Datum: floor under the load axle, on the centre line; x forward, z up.

- Outer side member of a truck chassis; it also shields hoses that run between it and the wheel arm.
- Outer face at y = 605. The wheel arm's outer face is at y = 525.
- Held by a cross plate at x = -1725 and by an end plate at x = -215.
- A 25 mm upright carrying the mast stands on its top edge at z = 410, from x = -845 to -677, overlapping it by 17 mm. It presses down with up to 55 kN.
- Three M20 bolts in the wheel arm at x = -830, -730 and -630, z = 140, must be reached from outside.
- A battery door hooks behind the top edge at z = 312, behind x = -925.
- The wheel guard's 12 mm top plate lies on the top edge at z = 348, from x = -430 to the front end.
- Two M16 x 25 bolts screw in from outside at x = -1530 and -785, z = 110.
- Ground clearance 80 mm.
- 300 a year.

This is a deep beam on edge, loaded about a third of the way back from its front end. Plate does that with one cut, so I use 25 mm S355.

The top edge rises to z = 410 under the mast upright and for a short way ahead of it. Behind that it drops to 312 for the door hooks, which leaves 232 mm of depth. That is the critical section: the rear support carries 55 x 0.55 / 1.51 = 20 kN, which 0.8 m further forward makes 16 kN m, or 71 MPa. The corner there has a 30 mm radius. Under the upright, 55 kN on 168 x 17 mm is 19 MPa.

Three 50 mm holes let a socket through to the M20 bolts behind. They lie low in the 330 mm deep part, where there is depth to spare. Two 15 mm holes and two M16 threads complete the plate. It is drawn the same for left and right.

The part in build123d (millimetres):

```python
"""Sill, drawn about the middle of its thickness: y = 0 here is y = 592.5 on the truck's left side and -592.5 on its right."""

import functools
from build123d import *

UP = (0, 0, 1)
FRONT = (1, 0, 0)
REAR = (-1, 0, 0)
LEFT = (0, 1, 0)
RIGHT = (0, -1, 0)
S355 = "structural steel S355"
GREY = "#737476 paint"


def at(x, y, z, way=UP):
    """A place whose z axis points that way."""
    return Location(Plane((x, y, z), x_dir={FRONT: LEFT, REAR: RIGHT}.get(way, FRONT), z_dir=way))


CLEARANCE = 80
SILL_T = 25
SILL_LOW = 312
SILL_HIGH = 410
GUARD_X = -215
GUARD_Z = 348
SILL = [(-1740, CLEARANCE), (GUARD_X, CLEARANCE), (GUARD_X, GUARD_Z), (-440, GUARD_Z), (-520, SILL_HIGH, 80), (-845, SILL_HIGH), (-925, SILL_LOW, 30), (-1776, SILL_LOW)]
MAST_BOLTS = [(-830, 140), (-730, 140), (-630, 140)]
SILL_HOLES, SILL_BOLTS = [(-1595, 135), (-590, 135)], [(-1530, 110), (-785, 110)]


def register(function, name, entry):
    piece = functools.cache(function)
    piece.name, piece.entry = name or function.__name__[5:].replace("_", " ").capitalize(), entry
    return piece


def made(material, finish, **more):
    return lambda function: register(function, None, {"folder": function.__name__[5:], "material": material, "finish": finish, **more})


def outline(points, plane=Plane.XY):
    """A polygon; a third number rounds that corner."""
    with BuildSketch(plane) as sketch:
        with BuildLine():
            Polyline([p[:2] for p in points], close=True)
        make_face()
        for x, y, radius in [p for p in points if len(p) > 2]:
            fillet(sketch.vertices().sort_by_distance((x, y, 0))[0], radius)
    return Sketch([f if f.normal_at().dot(plane.z_dir) > 0 else -f for f in sketch.sketch.faces()])


def holes(places, d, depth=5000):
    """Through holes; depth limits them to the near wall."""
    with Locations(*places):
        Hole(d / 2, depth)


def side_holes(spots, d):
    holes([at(x, 0, z, RIGHT) for x, z in spots], d)


@made(S355, GREY)
def make_sill():
    with BuildPart() as part:
        extrude(outline(SILL, Plane.XZ), SILL_T / 2, both=True)
        side_holes(MAST_BOLTS, 50)
        side_holes(SILL_HOLES, 15)
        side_holes(SILL_BOLTS, 16)
    return part.part


result = make_sill()
```
